- A flat toy fish that a child pushes tail first into a robot kitten's mouth. The kitten must know it from five others, whichever face is up.
- Datum: middle of the tail's end edge; x toward the head, y across.
- Mouth slot: 18 x 3 mm at its inner end, about 0.4 mm larger at the lips, 14.8 mm deep. Ledges at both ends of the slot, 1.5 mm wide, stop the tail.
- Four switches at y = -5.4, -1.8, 1.8 and 5.4 stand 1.3 mm proud of the ledges. This fish presses the first, second and fourth and leaves the third alone.
- Enough must stay outside to grip and pull.
- It carries a printed label and gets dropped, trodden on and licked.
- 100,000 a year.

The tail is the key, so its sizes come first: 17.4 x 2.4 mm, with 0.3 mm of play on each side in the slot. Its end edge is straight, so it lands square on both ledges and presses three switches by 1.3 mm.

A round notch, 4.9 mm across and 2.1 deep, spares the third switch with 0.8 mm in hand. It goes right through the thickness, so it reads the same from either face; turned over, the fish shows its pattern in reverse.

Further out the body thickens to 4.1 mm, and about 40 mm stays outside the mouth as a grip. The back is flat. The front has a shallow oval recess, 13 x 8.4 mm, that protects the label, and a raised eye.

ABS is tough and takes colour and print. The fish is solid, which cools slowly but leaves no hollows for dirt. The mould needs no slide, and its gate is on the back fin.

The model, in build123d:

```python
"""White fish. A notch in the tail spares the third of the four switches in the kitten's mouth."""

from bisect import bisect
from functools import cache
from itertools import accumulate
from math import ceil, dist, hypot
from build123d import *

LANES = (-5.4, -1.8, 1.8, 5.4)
NOTCH = (4.9, 2.1)
FISH_BODY = ((12, 0), (13, -3.4), (22, -5.6), (33, -9.6), (44, -8.6), (53, -3.6), (55.5, 0), (53, 3.6), (44, 8.6), (33, 9.6), (22, 5.6), (13, 3.4))
FISH_CROWN, FISH_T, FISH_TAIL, FISH_LABEL, FISH_EYE = ((0, 1), (1.4, 0.99), (3.2, 0.86), (4.1, 0.5), (4.1, 0.03)), 2.4, 17.4, (34.5, 6.5, 4.2), (46, -2.4)
FISH_CODES = dict(Blue=(1, 1, 1, 1), White=(1, 1, 0, 1), Black=(0, 1, 1, 1), Brown=(1, 1, 0, 0), Orange=(1, 0, 1, 0), Green=(1, 0, 0, 1))  # 1 presses a switch; none is another upside down
LOW = (Align.CENTER, Align.CENTER, Align.MIN)
CUT = Mode.SUBTRACT


def faired(rows, count):
    """Rows at even steps on the smooth curve from the first to the last, drawn toward the others (a cubic B-spline)."""
    spans = len(rows) - 3
    knots = [0, 0, 0, *range(spans + 1), spans, spans, spans]

    def row_at(t):
        k = min(int(t), spans - 1)
        near = list(rows[k:k + 4])
        for level in (1, 2, 3):
            for j in range(3, level - 1, -1):
                share = (t - knots[k + j]) / (knots[k + j + 4 - level] - knots[k + j])
                near[j] = [a + (b - a) * share for a, b in zip(near[j - 1], near[j])]
        return near[3]

    fine = [row_at(spans * i / 400) for i in range(401)]
    run = [0, *accumulate(hypot(b[0] - a[0], max(abs(v - u) for u, v in zip(a[1:], b[1:]))) for a, b in zip(fine, fine[1:]))]
    steps = [run[-1] * i / (count - 1) for i in range(count)]
    spots = [(min(bisect(run, s), 400), s) for s in steps]
    return [row_at(spans * (k - (run[k] - s) / (run[k] - run[k - 1])) / 400) for k, s in spots]


def looped(values, count):
    """The same for values that close in a ring."""
    out = []
    for i in range(count):
        k, t = divmod(i * len(values) / count, 1)
        weights = (1 - t) ** 3, 3 * t**3 - 6 * t * t + 4, -3 * t**3 + 3 * t * t + 3 * t + 1, t**3
        out.append(sum(w * values[(int(k) + j - 1) % len(values)] for j, w in enumerate(weights)) / 6)
    return out


def rounded_off(corners, count=56):
    """Points of the smooth outline inside these corners, clockwise."""
    return list(zip(*(looped(values, count) for values in zip(*corners[::-1]))))


def stack(points, centre, profile, count=14):
    """Sections of one outline, at the heights and sizes of a profile."""
    reach = max(dist(p, centre) for p in points)
    rows = faired([(z, size * reach) for z, size in profile], count)
    return [[Vector(centre[0] + (x - centre[0]) * r / reach, centre[1] + (y - centre[1]) * r / reach, z) for x, y in points] for z, r in rows]


def skirted(grid, depth=2):
    """Further sections beyond the first, so that the plane of the flat back cuts the skin cleanly."""
    count = ceil(depth / (grid[1][0].Z - grid[0][0].Z))
    return [[a - (b - a) * k for a, b in zip(*grid[:2])] for k in range(count, 0, -1)] + grid


def levelled(points, axis):
    mean = sum(p.dot(axis) for p in points) / len(points)
    return [p + axis * (mean - p.dot(axis)) for p in points]


def dome(grid):
    """The solid through closed sections that rise along z."""
    up = Vector(0, 0, 1)
    grid = [levelled(grid[0], up), *grid[1:-1], levelled(grid[-1], up)]
    return Solid.make_loft([Wire([Edge.make_spline(ring, periodic=True, parameters=list(range(len(ring) + 1)))]) for ring in grid])


def pin(at, start, end, d, mode=Mode.ADD):
    """A short peg, seat or pin hole, without draft."""
    with Locations((*at, min(start, end))):
        Cylinder(d / 2, abs(end - start), align=LOW, mode=mode)


@cache
def fish_blank():
    half = FISH_TAIL / 2
    with BuildPart() as fins:
        with BuildSketch():
            with BuildLine():
                Line((0, 0), (0, half - 0.8))
                ThreePointArc((0, half - 0.8), (0.3, half - 0.2), (1, half))
                Spline((1, half), (7, half - 1.7), (14, 3.2), (20, 3), tangents=((1, 0), (1, 0)))
                Line((20, 3), (20, 0))
                mirror(about=Plane.XZ)
            make_face()
            with Locations(Location((35, -8), 4)):
                Ellipse(9, 3.6)  # back fin
            with Locations(Location((33.5, 8.6), -20)):
                Ellipse(4.5, 2.3)  # belly fin
        extrude(amount=FISH_T)
    with BuildPart() as fish:
        add(fins.part)
        add(dome(skirted(stack(rounded_off(FISH_BODY, 48), (FISH_LABEL[0], 0), FISH_CROWN, 26), 0.5)).split(Plane.XY))
        with BuildSketch(Plane.XY.offset(FISH_CROWN[-1][0] - 0.5)):
            with Locations((FISH_LABEL[0], 0)):
                Ellipse(*FISH_LABEL[1:])
        extrude(amount=1, mode=CUT)
        with Locations((*FISH_EYE, FISH_T + 0.1)):
            Sphere(1.9)
    return fish.part


code = FISH_CODES["White"]

with BuildPart() as fish:
    add(fish_blank())
    for y, presses in zip(LANES, code):
        if not presses:
            pin((NOTCH[1] - NOTCH[0] / 2, y), -1, FISH_T + 1, NOTCH[0], CUT)

result = fish.part
```
